The flow of granules from a drone's hopper is set by a turning shutter, which you are to design. Angles are about the outlet's axis, with the servo at 90°.

It lies on a plastic deck with three windows centred at 30°, 150° and 270°. Each is 52° wide and reaches from 31 to 58 mm radius. A 44 mm round tower rises through the middle and is its bearing. The recess round it has a radius of 74 mm and is 6.5 mm deep. From above, a 3 mm felt ring, 120 mm inside and 131 mm outside, should press on it lightly.

A servo at 90 mm radius drives it through a steel pinion with 22 teeth of module 2. The servo turns 180° and gives 3 N·m at most.

The shutter must close fully, open fully and stop anywhere between. It runs dry in fertiliser dust under a full hopper. 300 a year.

Acetal slides dry on plastic and does not corrode, and a laser cuts windows and teeth in one pass from flat sheet.

The 90 mm centre distance and the pinion ask for a 68-tooth ring. The servo's 180° then gives 58° at the gate. That suits the windows: when shut, they stand 58° away from the deck's, with solid lands of 6° and 10° between the edges.

Only sixteen teeth are cut, enough for this travel with some to spare at each end. The rest is a plain disc of 65.5 mm radius, so dust has fewer gaps to pack.

At 4 mm thick, gate and felt add up to 7 mm in the 6.5 mm recess. The felt is squeezed by 0.5 mm and holds the gate on the deck.

The bore is 44.6 mm, loose enough on the tower to turn with dust about. At the servo's full torque the teeth carry 136 N, or about 40 MPa at the root, which acetal stands.

CAD program (CadQuery, mm):

```python
"""Gate."""

import math
import cadquery as cq

WINDOWS, WINDOW_ANGLE, WINDOW_R, GATE_TURN = (30, 150, 270), 52, (31, 58), 58
MODULE = 2
GATE_TEETH = 68
GEAR_T = 4
TOWER_D = 44


def sin(angle): return math.sin(math.radians(angle))


def cos(angle): return math.cos(math.radians(angle))


def polar(r, angle): return r * cos(angle), r * sin(angle)


def window(angle):
    start, end = angle - WINDOW_ANGLE / 2, angle + WINDOW_ANGLE / 2
    return (
        cq.Workplane("XY")
        .moveTo(*polar(WINDOW_R[0], start))
        .lineTo(*polar(WINDOW_R[1], start))
        .threePointArc(polar(WINDOW_R[1], angle), polar(WINDOW_R[1], end))
        .lineTo(*polar(WINDOW_R[0], end))
        .threePointArc(polar(WINDOW_R[0], angle), polar(WINDOW_R[0], start))
        .close()
        .extrude(GEAR_T)
        .edges("|Z")
        .fillet(3)
    )


def teeth(count, numbers, first):
    """Involute teeth of 20 degrees, as points up one flank and down the other. They are 0.15 thin, and so are the pinion's: together that gives 0.3 of backlash."""
    pitch = MODULE * count / 2
    base, involute = pitch * math.cos(math.radians(20)), lambda a: math.degrees(math.tan(a) - a)
    radii = [pitch + MODULE * k for k in (-1.25, -0.6, -0.2, 0.2, 0.6, 1)]
    half = [math.degrees((math.pi * MODULE / 2 - 0.15) / 2 / pitch) + involute(math.radians(20)) - involute(math.acos(min(base / r, 1))) for r in radii]
    flank = list(zip(radii, half))
    return [polar(r, first + 360 * k / count + side * a) for k in numbers for side, rows in ((-1, flank), (1, flank[::-1])) for r, a in rows]


toothed = (
    cq.Workplane("XY")
    .polyline([(0, 0), *teeth(GATE_TEETH, range(-13, 3), 90)])
    .close()
    .extrude(GEAR_T)
)

gate = (
    cq.Workplane("XY")
    .circle(MODULE * (GATE_TEETH / 2 - 1.25) + 0.05)
    .extrude(GEAR_T)
    .union(toothed)
)
for a in WINDOWS:
    gate = gate.cut(window(a - GATE_TURN))
gate = gate.cut(cq.Workplane("XY").circle(TOWER_D / 2 + 0.3).extrude(GEAR_T))

result = gate
```
